Thirteen inner links of a small conveyor belt are needed for a single machine. Each turns on two 4.75 mm cross axles 8 mm apart, between pairs of outer plates that stand 8.2 mm apart and span 16 mm from axle to axle. A 14 mm ball rides on the link's back, and three-toothed sprockets carry the link by its opposite edge. The closed loop has 26 pitches and runs on fixed shafts with no tensioner. Play at the shafts gives it 0.3 mm of slack; the links' own play must give the rest, and pitch errors of links and plates together must never use it up. When a ball is trapped, a clutch limits the pull in the belt to 27 N. The belt runs dry, indoors, at about 30 mm/s.

Length matters more than strength here. Holes of 4.8 mm turn freely on the 4.75 mm axles and add 13 × 0.05 = 0.65 mm, so the loop has 0.95 mm of slack. All the links come from one jig, and its error repeats. With a position zone of 0.05 mm a pitch can be 0.025 mm short, or 0.65 mm over 26 pitches. The first link from the jig is gauged for this.

The link is 7.8 mm thick, 0.2 mm clear of each plate. Its sides are straight and 7.4 mm apart, which gives the ball a flat back and the sprocket a plain edge with round ends.

The section through a hole is nearly 18 mm², so 27 N gives 1.5 MPa.

PA12 runs dry on the axles at this speed. The links are printed flat in nylon powder and reamed in the jig.

The part in FreeCAD (millimetres):

```python
"""Link beam. The ball lies on its back."""

import FreeCAD as App
import Part
from FreeCAD import Vector

M = 8  # module: pitch of holes and studs
PLAY = 0.2  # between neighbouring elements
BEAM_W = 7.4
BEAM_T = M - PLAY
HOLE_D = 4.9  # system pin hole
CBORE_D, CBORE_H = 6.2, 0.8  # takes a pin's collar or lip
LEAD_IN = 0.3
HOLE_LEAD_IN = 0.5  # depth of the chamfer at a pin hole's mouth
SLEEVE_D = 6.9  # wall that the cores leave round a hole
CORE_W, CORE_DEPTH = 5.0, 1.5  # shallow, so that the powder brushes out
LINK_HOLE_D = 4.8  # runs on the axles; with the shafts' play the loop has 1 mm of slack


def row(count):
    """Centres of a straight row of holes."""
    return [Vector(k * M, 0, 0) for k in range(count)]


def turned(profile):
    """A solid of revolution about z from (radius, z) points."""
    points = [Vector(r, 0, z) for r, z in profile]
    face = Part.Face(Part.makePolygon(points + points[:1]))
    return face.revolve(Vector(0, 0, 0), Vector(0, 0, 1), 360)


def pin_hole(length=BEAM_T, d=HOLE_D):
    """The room of a pin hole about z = 0, counterbored and chamfered from both faces."""
    half, floor = length / 2, length / 2 - CBORE_H
    side = [(0, half), (CBORE_D / 2, half), (CBORE_D / 2, floor), (d / 2 + LEAD_IN, floor), (d / 2, floor - HOLE_LEAD_IN)]
    return turned(side + [(r, -z) for r, z in reversed(side)])


def beam_cores():
    """The two waisted pockets between neighbouring holes, one from each face; at the face they open into the counterbores."""
    width = M - HOLE_D + 2 * LEAD_IN
    mouth = Part.makeBox(width, CORE_W, CBORE_H, Vector(-width / 2, -CORE_W / 2, BEAM_T / 2 - CBORE_H))
    bottom = BEAM_T / 2 - CORE_DEPTH
    depth = CORE_DEPTH - CBORE_H
    waist = Part.makeBox(M / 2, CORE_W, depth, Vector(-M / 4, -CORE_W / 2, bottom))
    for x in (-M / 2, M / 2):
        waist = waist.cut(Part.makeCylinder(SLEEVE_D / 2, depth, Vector(x, 0, bottom)))
    core = mouth.fuse(waist)
    return [core, core.mirror(Vector(0, 0, 0), Vector(0, 0, 1))]


def beam_outline(leg):
    r = BEAM_W / 2
    x0, x1 = leg[0].x, leg[-1].x
    edges = [
        Part.LineSegment(Vector(x0, -r, 0), Vector(x1, -r, 0)).toShape(),
        Part.Arc(Vector(x1, -r, 0), Vector(x1 + r, 0, 0), Vector(x1, r, 0)).toShape(),
        Part.LineSegment(Vector(x1, r, 0), Vector(x0, r, 0)).toShape(),
        Part.Arc(Vector(x0, r, 0), Vector(x0 - r, 0, 0), Vector(x0, -r, 0)).toShape(),
    ]
    return Part.Face(Part.Wire(edges))


def beam(leg, d=HOLE_D):
    """A studless beam through a row of holes along z."""
    outline = beam_outline(leg)
    outline.translate(Vector(0, 0, -BEAM_T / 2))
    part = outline.extrude(Vector(0, 0, BEAM_T))
    for hole in leg:
        part = part.cut(pin_hole(BEAM_T, d).translated(hole))
    for a, b in zip(leg, leg[1:]):
        for core in beam_cores():
            part = part.cut(core.translated((a + b) * 0.5))
    return part.removeSplitter()


result = beam(row(2), d=LINK_HOLE_D)
Part.show(result)
```
